An outrunner motor, 28 mm across, drives a combat robot's weapon through an HTD 3M belt with 0.29 N m at up to 14,800 rpm; the driven pulley has 36 teeth and must turn at the same speed. From the end face of the motor's turning can, taken as zero, the belt runs from 2.55 to 11.55 mm, and a fixed boss limits the room at 15.3 mm. That face offers a 4 mm shaft, 4 mm long, four M2.5 threads on a 13 mm circle, and four 4 mm air vents on an 18 mm circle, turned 45° from the threads, which must stay open. The closed belt is put on by hand with the motor moved up, and must not creep off afterwards. Two pulleys cover a year.

Same speed means 36 teeth here too. That gives a body 33.6 mm across, wide enough to bolt flat to the can. The belt's pull is only 17 N, so PA12 serves, printed with its axis upright for true teeth.

The shaft centres the pulley in a 3.92 mm press bore; four M2.5 screws through a 4.5 mm web carry the torque. Beyond the web the pulley is bored out, so the screw heads sit inside and a key reaches them. Four holes carry the motor's vents on through the web.

The track is 10.5 mm wide for the 9 mm belt. On the motor's side stands a full flange, 38.8 mm across and 1.8 mm thick. On the free side a low lip, 0.5 mm above the belt's back, keeps the belt on, yet the slack belt can be worked over it. The whole is 13.6 mm long, 1.7 mm short of the boss.

The model, in CadQuery:

```python
"""Motor pulley. z = 0 lies on the motor's can, whose shaft centres it and whose vents it leaves open."""

import math
import cadquery as cq

LEAD_IN = 0.5
BELT_PITCH = 3
BELT_BACK = 1.25
PULLEY_TEETH = 36
GROOVE_R = 0.9
TOOTH_SINK = 0.35
PULLEY_R = PULLEY_TEETH * BELT_PITCH / (2 * math.pi) - 0.381  # HTD 3M: under the pitch circle
FLANGE_D = 38.8
FLANGE_T = 1.8
TRACK_W = 10.5
MOTOR_SHAFT_D = 4
CAN_HOLES = [(6.5, 0), (-6.5, 0), (0, 6.5), (0, -6.5)]  # M2.5 on a 13 circle
MOTOR_VENT_R, MOTOR_VENT_D = 9, 4  # the can's four vents; they run on through the pulley's web
PULLEY_WEB, PULLEY_LIP_T, PULLEY_GRIP = 4.5, 1.3, 0.08  # the grip is what the bore is under the shaft, for a press fit
CLEAR = {2.5: 2.9, 3: 3.4, 4: 4.5, 5: 5.5}


def half_section(*points):
    """The section of a round piece, from (radius, z) corners."""
    return cq.Workplane("XZ").polyline(points).close()


def pulley_teeth():
    """HTD 3M; each groove is one arc with straight flanks"""
    track = cq.Workplane("XY", origin=(0, 0, FLANGE_T))
    grooves = (
        track.polarArray(PULLEY_R, 0, 360, PULLEY_TEETH)
        .slot2D(2 * TOOTH_SINK + 2 * GROOVE_R, 2 * GROOVE_R)
        .extrude(TRACK_W)
    )
    return track.circle(PULLEY_R).extrude(TRACK_W).cut(grooves)


track_end, r, lip_r = FLANGE_T + TRACK_W, FLANGE_D / 2, PULLEY_R + BELT_BACK + LEAD_IN
length = track_end + PULLEY_LIP_T

flange = half_section(
    (0, 0), (r, 0), (r, FLANGE_T - LEAD_IN), (PULLEY_R, FLANGE_T), (0, FLANGE_T)
).revolve(360, (0, 0, 0), (0, 1, 0))
lip = half_section(
    (0, track_end), (PULLEY_R, track_end), (lip_r, track_end + 0.3), (lip_r, length), (0, length)
).revolve(360, (0, 0, 0), (0, 1, 0))

pulley = (
    flange.union(pulley_teeth())
    .union(lip)
    .faces(">Z")
    .workplane(origin=(0, 0, length))
    .hole(2 * (PULLEY_R - 3), length - PULLEY_WEB)
)
bore_d = MOTOR_SHAFT_D - PULLEY_GRIP
pulley = pulley.faces("<Z").workplane(origin=(0, 0, 0)).cskHole(bore_d, bore_d + 2 * 0.3, 90)
pulley = pulley.faces("<Z").workplane(origin=(0, 0, 0)).pushPoints(CAN_HOLES).hole(CLEAR[2.5])
pulley = (
    pulley.faces("<Z")
    .workplane(origin=(0, 0, 0))
    .polarArray(MOTOR_VENT_R, 45, 360, 4)
    .hole(MOTOR_VENT_D)
)

result = pulley
```
